An indoor serving robot needs a glossy front cap over its bridge, 20 a year, holding an emergency-stop button for a 16.2 to 16.4 mm hole with a 30 mm head, reachable from the side and above but not standing out into passers-by. From the robot's middle and the floor, it continues a front cover that ends at height 903 with its face at x 294 and sides at y ±155.6, and follows a ceiling whose bay face is at x 250 and height 970. It fastens to M4 nuts at (272, ±121, 928) and, by 2.9 mm screws from behind, to uprights with front faces at (272.4, ±49, 1023). A camera of 19 × 90 × 22 mm, with lenses up to 28 mm off its middle and a field of 58 degrees across and 45 up and down, looks out at (288, 0, 993), 63.5 degrees downward; nothing may rise above 1,200.

The cap joins a curved skin, a camera window and a button seat, and 20 a year don't pay for a mould. I have it sintered in PA12, 3 mm thick, then filled and sprayed gloss black, with yellow round the stop button.

The skin starts 0.6 mm above the cover and rises to 1,048 mm, with shoulders of R120. The button stands in a dish on the left shoulder, tilted 45 degrees up and outward. Its head is then about 1,020 mm high, within ISO 13850's 600 to 1,700 mm, and stays within the cap's overall height, width and front, though it stands proud of the round shoulder. The dish is sunk 12 mm at its back and 9.5 mm at the button, and runs out at the rounded front edge. It opens sideways, so liquid drains, but its lower wall lies level and keeps a film that has to be wiped off. All in gloss black, the cap would miss one demand of ISO 13850: a yellow background behind the red head. So the whole dish is masked off and sprayed yellow. In front it runs out 13 mm from the button's middle, hidden under the head's radius of 15 mm, so the yellow goes on over the rounded edge to the flat face, as wide as the dish.

The camera looks through a slot of 72 × 14 mm in a recess that widens up and down with its field. The recess's sill, at 948 mm, hides the lowest 4 of the 45 degrees, so the camera sees the floor from about 140 mm ahead of its lenses instead of 70. The recess's sides are parallel, 84 mm apart, and clip the lowest corners of the view for the end lenses. A brow covers the camera's front edge.

Bosses reach back to the M4 nuts. Their 5.5 mm holes, with washers, take up the scatter of printing. Two smaller bosses have 2.3 mm pilot holes for the tapping screws, so no heads show there. Ribs stiffen the face.

The part in CadQuery (millimetres):

```python
"""Hood."""

import math
import cadquery as cq

SIDES = (1, -1)  # left and right, or front and rear
PILOT = 2.3
SHEET = 2
SKIN = 3  # wall of the skin
SEAM = 0.6
SHELL_HOLE, SHELL_WELL, BOSS_D = 5.5, 11, 15  # for an M4 screw and washer in a shell: hole, counterbore, boss
DECK_X = 296
DECK_Y = 199
WEB_X = 256
FLANGE_X = 272
EAR_HOLE_Y = 121
ARCH_X, ARCH_Z = 222, 940  # centre of the bridge's corners
ARCH_R = WEB_X - ARCH_X
BRIDGE_FLOOR = ARCH_Z + ARCH_R + SHEET
BAY_X = 250
LINER_TOP = 903
CEILING_Z = 970
FACE_X, FACE_EDGE, FACE_R = 294, 259, 35
FACE_Z, FACE_FOOT_Y, HOOD_Y, HOOD_R, HOOD_TOP, HOOD_BACK = 310, 169, 155, 120, 1048, 235
HOOD_SCREW_Z, HOOD_RIB_Y = 928, 97
HOOD_LIP, HOOD_NOTCH = 10, (80, 104, 6)
STOP_X = 272
STOP_TILT = 45
STOP_SUNK = 12
STOP_SEAT = 26
STOP_HOLE = 16.2
BRACKET_T = 3
BRACKET_R = 4
BRACKET_KNEE = 209
SLOPE = 26.5
HORN_Y = (41, 57)
HORN_AT = 63
HORN_SCREW_Z = 1023
CAMERA = (19, 90, 22)
CAMERA_FIELD = 45
HOOD_CAMERA_AT, HOOD_SILL = 75, 948
SCOOP, SCOOP_T, SCOOP_GAP, APERTURE = (84, 18), 2, 0.5, (72, 14)


def placed(body, plane):
    """Moves a body from the origin into a plane's frame."""
    return cq.Workplane(obj=body.val().moved(cq.Location(plane)))


def block(x0, x1, y0, y1, z0, z1):
    return (
        cq.Workplane("XY")
        .box(abs(x1 - x0), abs(y1 - y0), abs(z1 - z0), centered=False)
        .translate((min(x0, x1), min(y0, y1), min(z0, z1)))
    )


def boss(x, y, z, d=BOSS_D):
    """A bar that runs forward from x."""
    return cq.Workplane("YZ", origin=(x, y, z)).circle(d / 2).extrude(DECK_X / 4)


def screw_well(x, y, z):
    """What an M4 screw with its washer takes from a boss that ends at x."""
    return boss(x, y, z, SHELL_HOLE).union(boss(x + SKIN, y, z, SHELL_WELL))


def scoop(camera, z0, z1, wall=0):
    """The recess that a tilted camera looks out of, between two heights; with wall, its outside."""
    near, far = SCOOP_GAP + SCOOP_T - wall, 4 * CAMERA[0]
    half = SCOOP[1] / 2 + wall
    wide = half + (far - near) * math.tan(math.radians(CAMERA_FIELD / 2))
    recess = (
        cq.Workplane("XZ")
        .polyline([(near, -half), (far, -wide), (far, wide), (near, half)])
        .close()
        .extrude(SCOOP[0] / 2 + wall, both=True)
    )
    return placed(recess, camera).intersect(block(0, 2 * DECK_X, -DECK_Y, DECK_Y, z0 - wall, z1 + wall))


def aperture(camera):
    return placed(cq.Workplane("YZ").slot2D(*APERTURE).extrude(2 * SCOOP_T), camera)


SLOPE_UP = cq.Vector(-math.sin(math.radians(SLOPE)), 0, math.cos(math.radians(SLOPE)))
KNEE = cq.Vector(BRACKET_KNEE, 0, BRIDGE_FLOOR + BRACKET_T + BRACKET_R)
RAMP = cq.Plane(
    origin=KNEE - SLOPE_UP * (BRACKET_R + BRACKET_T),
    xDir=cq.Vector(SLOPE_UP.z, 0, -SLOPE_UP.x),
    normal=SLOPE_UP,
)  # underside of the sloping bracket that bears the camera
HORN_AXIS = RAMP.toWorldCoords((HORN_AT, 0, BRACKET_T + BRACKET_R))
HORN_FACE = HORN_AXIS.x + BRACKET_R  # towards the bay
HOOD_CAMERA = cq.Plane(
    origin=RAMP.toWorldCoords((HOOD_CAMERA_AT, 0, -CAMERA[0])),
    xDir=SLOPE_UP * -1,
    normal=RAMP.xDir,
)


def face_y(z):
    return HOOD_Y + (FACE_FOOT_Y - HOOD_Y) * (HOOD_TOP - HOOD_R - z) / (HOOD_TOP - HOOD_R - FACE_Z)


def face_body(wall=0):
    z0, z1 = FACE_Z - 10, HOOD_TOP - wall
    foot, top = face_y(z0) - wall, face_y(z1) - wall
    return (
        cq.Workplane("YZ", origin=(HOOD_BACK, 0, 0))
        .polyline([(foot, z0), (top, z1), (-top, z1), (-foot, z0)])
        .close()
        .extrude(FACE_X - wall - HOOD_BACK)
        .edges("|X")
        .edges(">Z")
        .fillet(HOOD_R - wall)
        .faces(">X")
        .edges("not <Z")
        .fillet(FACE_R - wall)
    )


def face_shell(bosses, z0, z1):
    """The skin between two heights; the bosses stand inside it."""
    room = face_body(SKIN)
    for bar in bosses:
        room = room.cut(bar)
    return face_body().cut(room).intersect(block(HOOD_BACK, FACE_X, -DECK_Y, DECK_Y, z0, z1))


STOP_UP = cq.Vector(0, math.sin(math.radians(STOP_TILT)), math.cos(math.radians(STOP_TILT)))
STOP = cq.Plane(
    origin=cq.Vector(STOP_X, HOOD_Y - HOOD_R, HOOD_TOP - HOOD_R) + STOP_UP * (HOOD_R - STOP_SUNK),
    xDir=(1, 0, 0),
    normal=STOP_UP,
)


def camera_room(grow):
    """A depth camera's body, grown all round. It looks along x from x = 0."""
    return (
        cq.Workplane("XY")
        .box(*[size + 2 * grow for size in CAMERA])
        .edges("|X")
        .fillet(9 + grow)
        .translate((-CAMERA[0] / 2, 0, 0))
    )


def stop_dish(wall=0):
    """The stop button's seat, which drains sideways; with wall, its outside."""
    r, tall = (STOP_SEAT + wall) / 2, 2 * STOP_SUNK
    dish = (
        cq.Workplane("XZ")
        .polyline([(0, -wall), (r, -wall), (r + tall + wall, tall), (0, tall)])
        .close()
        .revolve(360, (0, 0, 0), (0, 1, 0))
    )
    return placed(dish, STOP)


ears = [(s * EAR_HOLE_Y, HOOD_SCREW_Z) for s in SIDES]
horns = [(s * sum(HORN_Y) / 2, HORN_SCREW_Z) for s in SIDES]
inner = FACE_X - SKIN
ribs = [block(inner - 6, FACE_X, s * HOOD_RIB_Y - 1.5, s * HOOD_RIB_Y + 1.5, ARCH_Z, HOOD_TOP) for s in SIDES]
ribs += [block(inner - 4, FACE_X, -HOOD_RIB_Y, HOOD_RIB_Y, BRIDGE_FLOOR, BRIDGE_FLOOR + 2)]
y0, y1, deep = HOOD_NOTCH
ribs += [block(HOOD_BACK, HOOD_BACK + SKIN, -y0, y0, HORN_SCREW_Z, HOOD_TOP).cut(face_body(HOOD_LIP))]  # the lip on its rim

hood = face_shell(
    [boss(FLANGE_X, y, z) for y, z in ears] + [boss(HORN_FACE + BRACKET_T, y, z, 9) for y, z in horns] + ribs,
    LINER_TOP + SEAM,
    HOOD_TOP + 1,
)

# its rear edge follows the ceiling
top = CEILING_Z + FACE_EDGE - BAY_X
hood = hood.cut(
    block(0, FACE_EDGE, -DECK_Y, DECK_Y, LINER_TOP, top)
    .edges("|Y")
    .edges(">X and >Z")
    .fillet(FACE_EDGE - ARCH_X)
)
for s in SIDES:
    hood = hood.cut(block(HOOD_BACK, HOOD_BACK + deep, s * y0, s * y1, HORN_SCREW_Z, HOOD_TOP))

# over the camera's front edge
brow = placed(camera_room(SCOOP_GAP + SCOOP_T), HOOD_CAMERA).intersect(
    block(inner, 2 * DECK_X, -DECK_Y, DECK_Y, 0, 2 * HOOD_TOP)
)
hood = (
    hood.union(brow)
    .union(scoop(HOOD_CAMERA, HOOD_SILL, HOOD_TOP, SCOOP_T).intersect(face_body(1)))
    .cut(placed(camera_room(SCOOP_GAP), HOOD_CAMERA))
    .cut(scoop(HOOD_CAMERA, HOOD_SILL, HOOD_TOP))
    .cut(aperture(HOOD_CAMERA))
)

hood = (
    hood.union(stop_dish(SKIN).intersect(face_body(1)))
    .cut(stop_dish())  # sprayed yellow, with the rounded edge in front of it; all else is gloss black
    .cut(cq.Workplane(STOP).circle(STOP_HOLE / 2 + 0.1).extrude(-SKIN))  # IEC 60947-5-1 panel hole, 16.2 to 16.4
)
for ear_hole in ears:
    hood = hood.cut(screw_well(FLANGE_X, *ear_hole))
hood = hood.cut(
    cq.Workplane("YZ", origin=(HORN_FACE + BRACKET_T, 0, 0)).pushPoints(horns).circle(PILOT / 2).extrude(9)
)

result = hood
```
